- The user presses this part on a quadcopter's roof to work a small switch below.
- Datum: the switch's axis, with z up from the ground.
- Roof opening: 13.5 x 10.5 mm with rounded corners, centred on the axis. The roof's surface lies at about z 65.5 there, gently crowned, and falls about 0.7 mm toward the tail along the opening's 10.5 mm.
- The opening's rim has a flat underside at z 62.6, about 1 mm wide all round.
- Switch: plunger top at z 59.6, 2 mm across, travel 0.25 mm. It must not be pressed while the button is at rest.
- The part goes in from inside the roof, and must not fall out or rattle far.
- Load: a thumb. Dry weather, 50,000 a year.

The roof above and the switch below can hold this part between them, so it needs no fastener. It is a hollow ABS cap, injection moulded and parted under its flange.

The cap is 13 x 10 mm at its foot and leans in by 2°, so it stays free in the opening. Its top follows the roof's crown, 0.1 mm lower. It also follows the roof's fall toward the tail, yet the cap goes in either way round: back to front, its rear edge stands about 0.6 mm proud. So the flange's underside has an arrow toward the nose, 5 mm long and raised 0.2 mm, which the fitter sees from inside the roof.

A flange 1.1 mm wide and 1.2 mm thick catches under the rim. Its top lies at z 62.35, which leaves 0.25 mm below the stop. That play keeps the rim from pushing the cap down onto the switch.

In the middle a 2 mm post reaches down to z 59.6, just to the plunger, so the whole 0.25 mm of travel is used. The post thickens upward, for draft. Hollowing the cap leaves about 1.1 mm at the sides and 0.8 to 1.5 mm on top.

The part in build123d (millimetres):

```python
"""Power button. The switch's axis stands at x = 0, y = 32.5; z is up from the ground, and the craft's nose points to -y."""

import math
from functools import cache
from build123d import *

DRAFT = 1
SKIN = 1.2
THIN_BOARD = 0.8
FACET_SLOPE = 1.5
ROOF = [(-90, 13.6, 60, 0.7), (-76, 16.2, 64.6, 0.9), (-60, 17, 66.8, 1.1), (-40, 17.2, 67.4, 1.2), (-18, 17.2, 67.1, 1.2),
        (4, 17.3, 66.2, 1.2), (26, 17.5, 64.8, 1.2), (46, 17.5, 63.1, 1.3), (66, 16.6, 60, 1.5)]  # y, crease x, crease z, crown
BUTTON_Y = 32.5
BUTTON_W = 13
BUTTON_L = 10
BUTTON_STOP = 62.6
BUTTON_FOOT = BUTTON_STOP - SKIN - 0.25  # the play keeps the stop from pressing the switch
GPS_Z = 57.3
SWITCH_H = 1.5


def tan(degrees):
    return math.tan(math.radians(degrees))


def oblong(x0, x1, y0, y1, r=0):
    return [(x0, y0, r), (x1, y0, r), (x1, y1, r), (x0, y1, r)]


def grown(corners, by):
    """The corners (x, y, radius) of an outline, moved outward."""
    spots = [Vector(c[0], c[1]) for c in corners]
    hand = math.copysign(1, sum(a.cross(b).Z for a, b in zip(spots, spots[1:] + spots[:1])))
    out = []
    for before, here, after, corner in zip(spots[-1:] + spots, spots, spots[1:] + spots[:1], corners):
        u, v = (here - before).normalized(), (after - here).normalized()
        moved = here + Vector(u.Y + v.Y, -u.X - v.X) * (hand * by / (1 + u.dot(v)))
        radius = corner[2] if len(corner) > 2 else 0
        out.append((moved.X, moved.Y, radius and max(radius + by * hand * math.copysign(1, u.cross(v).Z), 0.3)))
    return out


def outline(corners, z=0, grow=0):
    """A closed wire of lines and corner arcs."""
    corners = grown(corners, grow)
    spots, ends = [Vector(c[0], c[1], z) for c in corners], []
    for before, here, after, (_, _, radius) in zip(spots[-1:] + spots, spots, spots[1:] + spots[:1], corners):
        u, v = (before - here).normalized(), (after - here).normalized()
        half = math.radians(u.get_angle(v)) / 2
        run = radius / math.tan(half)
        ends.append((here + u * run, here + (u + v).normalized() * (radius / math.sin(half) - radius), here + v * run) if radius else (here,))
    edges = []
    for corner, following in zip(ends, ends[1:] + ends[:1]):
        edges += [Edge.make_three_point_arc(*corner)] if len(corner) == 3 else []
        edges += [Edge.make_line(corner[-1], following[0])] if (corner[-1] - following[0]).length > 1e-6 else []
    return Wire(edges)


def prism(corners, z0, z1, draft=0, grow=0, on=Plane.XY):
    """The outline at z0, drawn to z1 and narrowing by the draft on its way."""
    with BuildPart() as feature:
        if draft:
            loft([Face(outline(corners, z0, grow)), Face(outline(corners, z1, grow - abs(z1 - z0) * tan(draft)))], ruled=True)
        else:
            extrude(Face(outline(corners, z0, grow)), z1 - z0, dir=(0, 0, 1))
    return on * feature.solid()


def post(x, y, d, z0, z1, draft=0, on=Plane.XY):
    """A round pin of diameter d at z0, narrowing toward z1."""
    height, standing = abs(z1 - z0), (Align.CENTER, Align.CENTER, Align.MIN)
    with BuildPart(Plane((x, y, z0), x_dir=(1, 0, 0), z_dir=(0, 0, z1 - z0))) as feature:
        if draft:
            Cone(d / 2, d / 2 - height * tan(draft), height, align=standing)
        else:
            Cylinder(d / 2, height, align=standing)
    return on * feature.solid()


@cache
def roof(inset=0.0):
    """The crowned back and the two long facets."""
    sections = []
    for y, x, z, crown in ROOF:
        x, z = x - inset * 0.55, z - inset * 1.02
        foot = x + (z - 40) / FACET_SLOPE
        corners = [(-x, y, z), (-foot, y, 40), (-foot, y, 0), (foot, y, 0), (foot, y, 40), (x, y, z)]
        sections.append(Wire([Edge.make_three_point_arc((x, y, z), (0, y, z + crown), (-x, y, z)), *(Edge.make_line(a, b) for a, b in zip(corners, corners[1:]))]))
    return Solid.make_loft(sections)


def button_outline(grow=0.0):
    return grown(oblong(-BUTTON_W / 2, BUTTON_W / 2, BUTTON_Y - BUTTON_L / 2, BUTTON_Y + BUTTON_L / 2, 2.4), grow)


foot = BUTTON_FOOT
arrow = [(BUTTON_W / 2 + x, BUTTON_Y + y) for x, y in ((0, -2.5), (0.8, -0.9), (0.3, -0.9), (0.3, 2.5), (-0.3, 2.5), (-0.3, -0.9), (-0.8, -0.9))]
with BuildPart() as button:
    add(prism(button_outline(), foot + 0.5, 70, 2))
    add(roof(0.1), mode=Mode.INTERSECT)
    add(prism(button_outline(1.1), foot, foot + SKIN))
    add(prism(button_outline(-1.1), foot - 1, BUTTON_STOP + 1.6, 2), mode=Mode.SUBTRACT)
    add(post(0, BUTTON_Y, 2, GPS_Z + THIN_BOARD + SWITCH_H, BUTTON_STOP + 2, -DRAFT))
    add(prism(arrow, foot + 0.5, foot - 0.2, DRAFT))  # shows the fitter which way the nose lies

result = button.part
```
